Please design the hinged front cover of an indoor switch box; it also carries the operating handle. Count x and z from a point 3.5 mm left of and below the box's lower left front corner.

- Box front edge: 393 × 439 mm outside.
- Hinges: axis at x = −0.6, 19.5 mm behind the box's front edge. Two flat leaves, 40 mm long, centred at z = 66 and 380, offer a weld face at x = 1.5, from 5 to 17.5 mm in front of the axis.
- Handle: a 39.6 mm disc turns in the cover at (116.5, 99.5) and bears on it with up to 628 N.
- Catch release: 9 mm spindle at (261, 50).
- Catch plate: 3.2 mm rivets at (261, 69.5), (291, 69.5) and (291, 21.5).
- Hasp: a 2 mm plate at x = 389.1 to 391.1 passes through, sweeping z = 222.5 to 248. The cover opens over it once it is raised; it then stands 25 mm in front of the box's front edge and reaches z = 250.2. Its hook holds the front face down to z = 216.5.

We build 400 a year.

A shallow tray does this job: a 400 × 446 mm face with 16 mm lips on all four sides, laser cut from 1.5 mm DC01 and bent. It clears the box by 2 mm on each side, and the lips overlap the box's edge by 14.5 mm. They also stiffen the thin face. The upper and lower lips run the full width and so close the corners. The left lip gives each hinge leaf 12.5 mm of depth to weld to.

The handle's disc turns directly in a 40 mm hole. Its bearing pressure is 628 / (39.6 × 1.5) = 10.6 MPa, so the hole needs no bush. The release spindle gets 9.5 mm and the rivets 3.3 mm.

The hasp's slot runs from z = 221.5 to 251. That clears the whole swing and leaves 5 mm of face under the hook. It is 6.7 mm wide, with 3.9 mm of that to the right of the hasp: the cover's arc carries the slot about 2 mm to the left before it is off the hasp, and the rest is room for hinge play. Powder coat follows welding.

CAD program (CadQuery, mm):

```python
"""Cover."""

import cadquery as cq

PLAY = 0.2
WASHER = 1.6
WIDTH = 400
HEIGHT = 446
COVER_T = 1.5
LIP = 16
WALL = 2
INSET = 3.5
RIGHT = WIDTH - INSET - WALL
HASP_Z = 218
HASP_OFF = 2 * WASHER + PLAY + WALL
HUB_X = 116.5
HUB_Z = 99.5
HUB_HOLE = 40
CATCH_X = 261
CATCH_Z = 50
CATCH_RIVETS = [(0, 19.5), (30, 19.5), (30, -28.5)]


def block(xs, ys, zs):
    return (
        cq.Workplane("XY", origin=(xs[0], ys[0], zs[0]))
        .box(xs[1] - xs[0], ys[1] - ys[0], zs[1] - zs[0], centered=False)
    )


def about(size, middle=0):
    return middle - size / 2, middle + size / 2


m, edge = COVER_T / 2, 2 * COVER_T

# sheet with the left and right lips
sides = (
    block((0, WIDTH), (0, LIP), (edge, HEIGHT - edge))
    .edges("|Z and <Y").fillet(edge)
    .cut(
        block((COVER_T, WIDTH - COVER_T), (COVER_T, LIP), (edge, HEIGHT - edge))
        .edges("|Z and <Y").fillet(COVER_T)
    )
)

# sheet with the upper and lower lips
ends = (
    block((edge, WIDTH - edge), (0, LIP), (0, HEIGHT))
    .edges("|X and <Y").fillet(edge)
    .cut(
        block((edge, WIDTH - edge), (COVER_T, LIP), (COVER_T, HEIGHT - COVER_T))
        .edges("|X and <Y").fillet(COVER_T)
    )
)

cover = sides.union(ends)
for z in (m, HEIGHT - m):  # the upper and lower lips close the corners
    cover = cover.union(block((0, WIDTH), (edge, LIP), about(COVER_T, z)))

cover = (
    cover.copyWorkplane(cq.Workplane("XZ"))
    .pushPoints([(HUB_X, HUB_Z)]).hole(HUB_HOLE)
    .pushPoints([(CATCH_X, CATCH_Z)]).hole(9.5)
    .pushPoints([(CATCH_X + x, CATCH_Z + z) for x, z in CATCH_RIVETS]).hole(3.3)
)

result = cover.cut(
    block((RIGHT - HASP_OFF - 0.8, RIGHT + 0.5), (0, COVER_T), (HASP_Z + 3.5, HASP_Z + 33))
)
```
